Each side of an underwater vehicle has a long tubular bumper, and this bracket holds it up at mid-length, reaching out over a motor. Positions are outboard of the vehicle's centre plane and above its base. The bracket fixes to a flat cross-wise face with M6 threads at 102 out, 161 up and at 128 out, 187 up (mm). The motor is a 52 mm cylinder centred at 190 out, 143 up, and it runs through the bracket's plane. The bumper, 26 mm across over its rubber wrap, is centred at 283 out, 163 up. It may be pushed up or down with 200 N, and its rubber must meet a wall before the bracket does. The vehicles work in sea water; twenty brackets a year.

All the fixings and the load lie in one plane, so a flat plate does the job: 6 mm 5052-H32, laser-cut and painted. This alloy stands up well to sea water.

The plate arches over the motor with 6 mm to spare. There it is 22 mm deep, and the worst section is about 113 mm inboard of the bumper: 200 × 113 / (6 × 22² / 6) = 47 MPa, well below yield.

The outer end is a fork, open outboard, with a 26.6 mm slot. The wrapped bumper slides in from the side and is held up, down and against inward pushes without a clamp. The fork's tip stops at 287 mm, 9 mm inside the rubber's outer face.

Two 6.6 mm holes take the M6 screws. They lie 37 mm apart on a diagonal, so they share the turning load as a couple.

The part in build123d (millimetres):

```python
"""Guard stay. Reaches from the flat cross-wise face over the motor, and holds the bumper in its fork; x outboard, y up."""

from build123d import *

CLEAR = {3: 3.4, 4: 4.5, 5: 5.5, 6: 6.6}
TUBE_D = 20
GUARD_Z = 163
SADDLE_Y = 140
SADDLE_TOP = 197
SADDLE_FOOT = 150
GUARD_STAY_T, GUARD_STAY_BOLTS = 6, [(102, 161), (128, 187)]  # screws: x outboard, y up
GUARD_Y = 283
WRAP_D = 26
LOW_Y = 190
LOW_Z = 143
CAN_R = 26


def outline(points, plane=Plane.XZ):
    """A closed outline through (u, v); a third number rounds that corner."""
    with BuildSketch(plane) as sketch:
        Polygon(*[p[:2] for p in points], align=None)
        for u, v, r in (p for p in points if len(p) > 2):
            fillet(sketch.vertices().sort_by_distance((u, v, 0))[0], r)
    return sketch.sketch


def cope(places, d=TUBE_D, length=80):
    """Round holes of diameter d, right through along each place's z."""
    with Locations(*places):
        Cylinder(d / 2, length, mode=Mode.SUBTRACT)


over, fork, tip = LOW_Z + CAN_R + 6, WRAP_D / 2 + 7, GUARD_Y + 4
with BuildPart() as stay:
    extrude(outline([(92, SADDLE_FOOT + 1, 5), (SADDLE_Y - 2, SADDLE_FOOT + 1, 8), (LOW_Y - 28, over, 20), (LOW_Y + 46, over, 20), (GUARD_Y - 21, GUARD_Z - fork, 12), (tip, GUARD_Z - fork, 3),
                     (tip, GUARD_Z + fork, 3), (GUARD_Y - 40, SADDLE_TOP, 40), (120, SADDLE_TOP, 8), (92, 167, 8)], Plane.XY), GUARD_STAY_T / 2, both=True)
    with BuildSketch():
        SlotCenterPoint((tip, GUARD_Z), (GUARD_Y, GUARD_Z), WRAP_D + 0.6)
    extrude(amount=GUARD_STAY_T, both=True, mode=Mode.SUBTRACT)
    cope([Pos(p) for p in GUARD_STAY_BOLTS], CLEAR[6])

result = stay.part
```
